The elbow of an exhibit figure needs a hinge pin that also carries a stop rod. All positions are from the arm's middle plane. The link above the elbow ends in an aluminium fork with outer faces at ±19 mm, a 20.2 mm slot and 18 mm H7 bores; the forearm turns between its cheeks on plain bushes of 18 mm bore. The fork's rear cheek also has a 4.1 mm dowel hole, 13 mm off the axis of the bores, on the side to which the stop rod leans. A wooden disc, 75 mm across and 15 mm thick, lies loosely on each outer face. The front one has a 10.2 mm bore and is kept by a flat cap with an M5 screw; the rear one's bore is yours to set. The rod is a 25 × 2.5 mm steel tube that points backward from the pin's rear end, 14 degrees off its axis, and must never turn. A 200 N push on the hand, 205 mm away and along the pin, bends it. Four a year.

Because the rod is best welded on, the pin is S355, which needs no heat treatment round a weld. The push gives 200 N × 0.205 m = 41 N m; on 18 mm, 573 mm³, that is 72 MPa.

The pin goes in from behind. Its first 8 mm in the fork are 18.05 mm and press into the rear cheek; the rest is 17.96 mm and slides through bushes and front cheek. A 10 mm nose passes the front disc and has the M5 thread for the cap.

Behind the fork a head of 34 mm carries the rear disc, which is bored 34.4 mm. It is 15.4 mm long, so the wood keeps 0.4 mm of play. A flange of 40 × 3 mm holds the disc on and leaves about 7 mm round the mitred tube for the weld.

A press fit alone could creep round under the rod. A 4 mm hole, 13 mm off the axis in the head's front face, takes a dowel that aims the rod and locks it. It is drilled in a jig after turning.

The model, in CadQuery:

```python
"""Elbow pin."""

import cadquery as cq

PITCH = {2: 0.4, 3: 0.5, 4: 0.7, 5: 0.8, 6: 1, 8: 1.25, 10: 1.5, 12: 1.5}
LEAD_IN = 0.5
CAP_THREAD = 11
WOOD_PLAY = 0.4
RUN = 0.04
PRESS = {6: 0.03, 8: 0.04, 10: 0.04, 18: 0.05, 20: 0.06}  # on a pressed shaft, by its diameter
JOURNAL = 10
END_PLAY = 0.2
LINK_T = 38
CHEEK_T = 15
ARM_PIN_SEAT = 8
ELBOW_JOURNAL = 18
ELBOW_HEAD = 34
ELBOW_FLANGE = (40, 3)
ELBOW_DOWEL = (4, 16)
ELBOW_DOWEL_R = 13
CHEEK_Z = LINK_T / 2 + CHEEK_T
ARM_PIN_Z = CHEEK_Z + WOOD_PLAY


def tapped(body, m, depth):
    """A blind thread, drilled three pitches deeper."""
    return body.cboreHole(m - PITCH[m], m, depth, depth + 3 * PITCH[m])


def seated(body, d, depth):
    """An H7 seat with its lead-in."""
    return body.cskHole(d, d + 2 * LEAD_IN, 90, depth)


def make_elbow_pin():
    """Welded to the stop rod and pressed in from behind: both cheeks of the fork bear the rod, and a dowel aims it."""
    tight, free = ELBOW_JOURNAL + PRESS[ELBOW_JOURNAL], ELBOW_JOURNAL - RUN
    flange_r, head_r, journal_r = ELBOW_FLANGE[0] / 2, ELBOW_HEAD / 2, (JOURNAL - RUN) / 2
    bottom = -ARM_PIN_Z - ELBOW_FLANGE[1]
    seat_end = ARM_PIN_SEAT - LINK_T / 2
    shoulder = LINK_T / 2 - END_PLAY
    pin = (
        cq.Workplane("XZ")
        .polyline([
            (0, bottom),
            (flange_r - LEAD_IN, bottom),
            (flange_r, bottom + LEAD_IN),
            (flange_r, -ARM_PIN_Z),
            (head_r, -ARM_PIN_Z),
            (head_r, -LINK_T / 2),
            (tight / 2, -LINK_T / 2),
            (tight / 2, seat_end),
            (free / 2, seat_end + 0.3),  # lead-in
            (free / 2, shoulder - LEAD_IN),
            (free / 2 - LEAD_IN, shoulder),
            (journal_r, shoulder),
            (journal_r, ARM_PIN_Z - LEAD_IN),
            (journal_r - LEAD_IN, ARM_PIN_Z),
            (0, ARM_PIN_Z),
        ])
        .close()
        .revolve(360, (0, 0, 0), (0, 1, 0))
    )
    pin = tapped(pin.faces(">Z").workplane(), 5, CAP_THREAD)
    dowel_plane = cq.Workplane("XY", origin=(0, 0, -LINK_T / 2))
    return seated(
        pin.copyWorkplane(dowel_plane).pushPoints([(ELBOW_DOWEL_R, 0)]),
        ELBOW_DOWEL[0],
        ELBOW_DOWEL[1] / 2 + 1,
    )


result = make_elbow_pin()
```
